Front housing of a solar flood light's swinging lamp head; 50,000 a year, outdoors, 16 N of wind.

Datum: middle of the hinge axis; x along it, z the way the light goes.
- Body lugs: |x| 119.2 to 129, within 12 mm of the axis. Folded, a wall stands at y -86.5.
- Body channel over the neck: roof 12 mm from the axis in front, 10.7 mm behind; the step between them stops the neck at 135 degrees from folded.
- Left: mating lock teeth, 24, mid-plane x -117.8, radius 3.5 to 5.8, 0.6 deep; M4 screw and nut.
- Right: sleeve 7.7 mm, stepping at x 116 to a 5.7 mm tip ending at 111; O-ring 5.5 x 1.5.
- Lens: 205 x 73, R9, centre y -41.5, notched R24.5 about (0, -82.5); foot at z 8 on a gasket squeezed to 1.4. LED board's face at z 5.
- Sensor dome: 16 mm, centre (0, -70.5, 4), O-ring 16 x 1.5, flange face at z 1, view 120 degrees.
- Back cover: rim at z -5.1; 2.2 mm tapping screws at (0, 2.3), (±48, 2.3), (±96, 2.3), (±122.5, -19.7), (±123.8, -77.7), (±76, -80.8), (±28, -80.8).

One PC-ABS moulding can carry all these seats in register. The face is 2.5 mm thick and the side walls 3 mm at the rim.

The neck is 235 mm wide, to pass between the lugs. From y -14.5 the shell widens to 268 mm and runs past them. The free edge at y -86 clears the wall by 0.5 mm.

The lens sits in a recess with 0.25 mm of play. Its ledge is 1.6 mm thick, with the gasket on the front and the LED board against the back. Round the dome the face opens into a dish 38 x 28 mm, so that its edge stays out of the 120 degree view.

The cover's screws enter bosses 8.6 mm wide that run into the outer wall, which leaves an unbroken path for a seal inside them. At the left end a pocket 7.2 mm wide keeps the M4 nut from turning. At the right a 7.9 mm bore squeezes the O-ring on the sleeve's tip by about a quarter. Two slides form the teeth and these bores.

CAD program (CadQuery, mm):

```python
"""Head shell."""

from math import radians, sqrt, tan
import cadquery as cq

WALL, DRAFT, RIB_DRAFT = 2.5, 1.5, 0.5
PILOT_D = 1.7
LENS_GATE = 16
GATE_ROOM = 0.8
COVER_T = 2
GASKET_GAP = 1.4
TEETH, TOOTH_FLANK = 24, 30  # the rosette that locks the head, in steps of 15 degrees
LUG_IN = 119.2
LUG_R = 6
HINGE_BORE = 4.3
LOCK_X, LOCK_TEETH, LOCK_ROOT, LOCK_SHIFT = 117.8, (3.5, 5.8, 0.6), 0.35, 1  # the head moves to the right to free its teeth
HINGE_SEAT, HINGE_POCKET, TIP_POCKET = 114.3, (5.3, 7.2), (8.8, 4.6)  # ISO 10511 M4 nut, and room for the screw's tip
SLEEVE_D = 7.7
SLEEVE_TIP_D = 5.7
SLEEVE_PLAY = 0.2
SLEEVE_END = 111
GLAND_X = 113
HEAD_W, NECK_X, HEAD_TOP, SHOULDER, HEAD_END = 268, 117.5, 7.5, -14.5, -86
HEAD_RADII, HEAD_EDGE_R, HEAD_LAND = (2, 7, 3, 17), 1.5, 3  # neck, notch, shoulder, free corner
FACE, BACK, FACE_FLAT, FACE_R = 10, -8.5, 104, 40
HEAD_RIM = BACK + COVER_T + GASKET_GAP
HEAD_BOSSES = [(0, 2.3, 90), *[(s * x, y, 90 + s * (angle - 90)) for x, y, angle in ((48, 2.3, 90), (96, 2.3, 90), (122.5, -19.7, 90), (123.8, -77.7, -52), (76, -80.8, -90), (28, -80.8, -90)) for s in (-1, 1)]]
HEAD_SCREWS = [(x, y) for x, y, angle in HEAD_BOSSES]
HEAD_BOSS_R = 4.3
LENS_W, LENS_H, LENS_Y, LENS_R, NOTCH_R, NOTCH_Y = 205, 73, -41.5, 9, 24.5, -82.5
LENS_FOOT = 8
LEDGE_W = 3.8
LED_Z = 5
LEDGE = LENS_FOOT - GASKET_GAP
DOME_Y = -70.5
DOME_R = 8
DOME_SEAT = 3
DOME_FLANGE = DOME_SEAT - 2
DOME_GLAND = 1.15
DISH, DISH_Y, DISH_FLOOR = (19, 14), -73.5, 5


def level(z, x=0, y=0):
    return cq.Workplane("XY", origin=(x, y, z))


def across(x):
    """Workplane square to the hinge's axis, with its normal to the right."""
    return cq.Workplane("YZ", origin=(x, 0, 0))


def rosette(inner, outer, depth, root):
    """Face teeth that point along z, with the middle of their flanks on z = 0. Their mates stand half a step further round."""
    lean = tan(radians(TOOTH_FLANK))

    def profile(radius):
        half = radius * tan(radians(90 / TEETH))
        return [(s * (half - z * lean), z) for s, z in ((-1, -root), (1, -root), (1, depth / 2), (-1, depth / 2))]

    tooth = (
        across(inner)
        .polyline(profile(inner)).close()
        .workplane(offset=outer - inner)
        .polyline(profile(outer)).close()
        .loft(ruled=True)
        .val()
    )
    return cq.Workplane().newObject(
        [tooth.rotate((0, 0, 0), (0, 0, 1), 360 * step / TEETH) for step in range(TEETH)]
    )


def gate_relief(width):
    """Plan of the notch in a seat's wall that clears a gate's vestige. Origin on the gated edge."""
    return cq.Sketch().rect(width + 3, 2 * GATE_ROOM).vertices().fillet(GATE_ROOM / 2).reset()


def head_outline(inset=0):
    neck, side, top, shoulder, end = NECK_X - inset, HEAD_W / 2 - inset, HEAD_TOP - inset, SHOULDER - inset, HEAD_END + inset
    corners = [(neck, top), (neck, shoulder), (side, shoulder), (side, end)]
    points = [*corners[::-1], *[(-x, y) for x, y in corners]]
    outline = cq.Sketch().polygon([*points, points[0]])
    for (x, y), radius, way in zip(corners, HEAD_RADII, (-1, 1, -1, -1)):
        for s in (-1, 1):
            outline = (
                outline.reset()
                .vertices(cq.NearestToPointSelector((s * x, y, 0)))
                .fillet(max(radius + way * inset, 0.8))
            )
    return outline.reset()


def lens_outline(inset=0):
    return (
        cq.Sketch()
        .push([(0, LENS_Y)])
        .rect(LENS_W - 2 * inset, LENS_H - 2 * inset)
        .reset()
        .vertices()
        .fillet(LENS_R - inset)
        .reset()
        .push([(0, NOTCH_Y)])
        .circle(NOTCH_R + inset, mode="s")
        .reset()
        .vertices(cq.selectors.BoxSelector((-40, HEAD_END, -1), (40, LENS_Y, 1)))
        .fillet(LENS_R - 2 - inset)
        .reset()
    )


def face_z(x, inset=0):
    """Height of the head's face, which curves back at both ends."""
    return FACE - FACE_R + sqrt((FACE_R - inset) ** 2 - max(abs(x) - FACE_FLAT, 0) ** 2)


def head_form(inset=0):
    """The head shell's outside, or with an inset the room in it."""
    radius, centre = FACE_R - inset, FACE - FACE_R
    curve = (
        cq.Workplane("XZ", origin=(0, 100, centre))
        .slot2D(2 * FACE_FLAT + 2 * radius, 2 * radius)
        .extrude(200)
    )
    return (
        level(HEAD_RIM)
        .placeSketch(head_outline(inset * HEAD_LAND / WALL))
        .extrude(FACE - HEAD_RIM + 1, taper=DRAFT)
        .intersect(curve)
    )


def sensor_dish(grow=0):
    return (
        level(DISH_FLOOR - grow)
        .moveTo(0, DOME_Y)
        .circle(DOME_R + 0.6 + grow)
        .workplane(offset=FACE - DISH_FLOOR + grow)
        .moveTo(0, DISH_Y)
        .ellipse(DISH[0] + 2 * grow, DISH[1] + 1.2 * grow)
        .loft()
    )


def screw_lands(radius):
    """Round each of the cover's screws, and on from there into the wall."""
    places = [
        cq.Location((x, y, 0), (0, 0, 1), angle) * cq.Location((5, 0, 0))
        for x, y, angle in HEAD_BOSSES
    ]
    return cq.Sketch().push(places).slot(10, 2 * radius).reset()


def head_fittings():
    # all that stands inside the head shell
    # a block at each end of the neck: on the left a nut pocket that the gasket shuts, on the right the sleeve's gland
    inside = (
        level(FACE)
        .moveTo(TIP_POCKET[0] + 1.7 - HINGE_SEAT - 14 / 2, 0)
        .rect(14, HINGE_POCKET[1] + 3.4)
        .moveTo(SLEEVE_END + 12 / 2, 0)
        .rect(12, SLEEVE_D + 4)
        .extrude(HEAD_RIM - FACE, taper=RIB_DRAFT)
    )
    start = -HINGE_SEAT - 0.05
    (nut_x, nut_y), (tip_x, tip_y) = [
        (start + length + 0.1, (width + 0.1) / 2) for length, width in (HINGE_POCKET, TIP_POCKET)
    ]
    pocket = (
        level(HEAD_RIM)
        .polyline([
            (start, -nut_y), (nut_x, -nut_y), (nut_x, -tip_y), (tip_x, -tip_y),
            (tip_x, tip_y), (nut_x, tip_y), (nut_x, nut_y), (start, nut_y),
        ])
        .close()
        .extrude(face_z(HINGE_SEAT, WALL) - HEAD_RIM, taper=RIB_DRAFT)
    )
    rib = level(4.2, x=-HINGE_SEAT - 0.5).box(TIP_POCKET[0] + 1, 1.4, 4, centered=(False, True, False))
    inside = inside.cut(pocket).union(rib)

    # bosses for the cover, whose ends carry the gasket
    bosses = level(FACE).placeSketch(screw_lands(HEAD_BOSS_R)).extrude(HEAD_RIM - FACE, taper=RIB_DRAFT)

    # ledge for the lens, and the back of the sensor's dish with the O-ring's socket
    ledge = level(FACE).placeSketch(lens_outline(-2.2)).extrude(LED_Z - FACE, taper=DRAFT)
    socket = (
        level(DOME_SEAT, y=DOME_Y)
        .circle(DOME_R + 0.6 + DISH_FLOOR - DOME_SEAT)
        .circle(DOME_R + 0.1 + DOME_GLAND)
        .extrude(DOME_FLANGE - DOME_SEAT)
    )
    return (
        inside.union(bosses)
        .union(ledge)
        .union(sensor_dish(DISH_FLOOR - DOME_SEAT))
        .union(socket)
        .intersect(head_form(1))
    )


def make_head_shell():
    # the rim of the face, without the lines where its flat meets its curved ends
    shell = (
        head_form()
        .edges()
        .filter(
            lambda e: min(e.startPoint().z, e.endPoint().z) > HEAD_RIM + 0.5
            and abs(abs(e.Center().x) - FACE_FLAT) > 0.01
        )
        .fillet(HEAD_EDGE_R)
    )
    teeth = rosette(*LOCK_TEETH, LOCK_ROOT).rotate((0, 0, 0), (0, 1, 0), -90).translate((-LOCK_X, 0, 0))
    shell = (
        shell.union(across(LOCK_ROOT - LOCK_X).circle(LUG_R).extrude(2))
        .union(teeth)
        # meets the lug when the teeth are free
        .union(across(LUG_IN - LOCK_SHIFT - 0.05).circle(SLEEVE_D / 2 + 1.2).extrude(-2))
        .cut(level(HEAD_RIM).rect(2 * HEAD_W, 2 * HEAD_W).extrude(-10))
        .cut(head_form(WALL))
        .union(head_fittings())
    )

    # lens seat, its gate's notch and the opening behind it
    shell = (
        shell.cut(level(FACE).placeSketch(lens_outline(-0.25)).extrude(LEDGE - FACE, taper=DRAFT))
        .cut(
            level(FACE, y=LENS_Y + LENS_H / 2)
            .placeSketch(gate_relief(LENS_GATE))
            .extrude(LENS_FOOT - FACE - 0.5, taper=DRAFT)
        )
        .cut(level(LED_Z).placeSketch(lens_outline(LEDGE_W)).extrude(LEDGE - LED_Z, taper=DRAFT))
    )

    # sensor's dish and dome
    shell = shell.cut(sensor_dish()).cut(
        level(DOME_SEAT, y=DOME_Y).circle(DOME_R + 0.2).extrude(DISH_FLOOR - DOME_SEAT)
    )

    for x, y in HEAD_SCREWS:
        pilot = cq.Solid.makeCone(
            PILOT_D / 2 + 0.05,
            PILOT_D / 2 - 0.07,
            face_z(x, 2) - HEAD_RIM,
            cq.Vector(x, y, HEAD_RIM),
            cq.Vector(0, 0, 1),
        )
        shell = shell.cut(cq.Workplane(obj=pilot))

    # hinge bores
    return (
        shell.cut(across(0.5 - HINGE_SEAT).circle(HINGE_BORE / 2).extrude(-6))
        .cut(across(GLAND_X).circle((SLEEVE_D + SLEEVE_PLAY) / 2).extrude(6))
        .cut(across(GLAND_X - 3).circle(SLEEVE_TIP_D / 2 + SLEEVE_PLAY).extrude(6))
    )


result = make_head_shell()
```
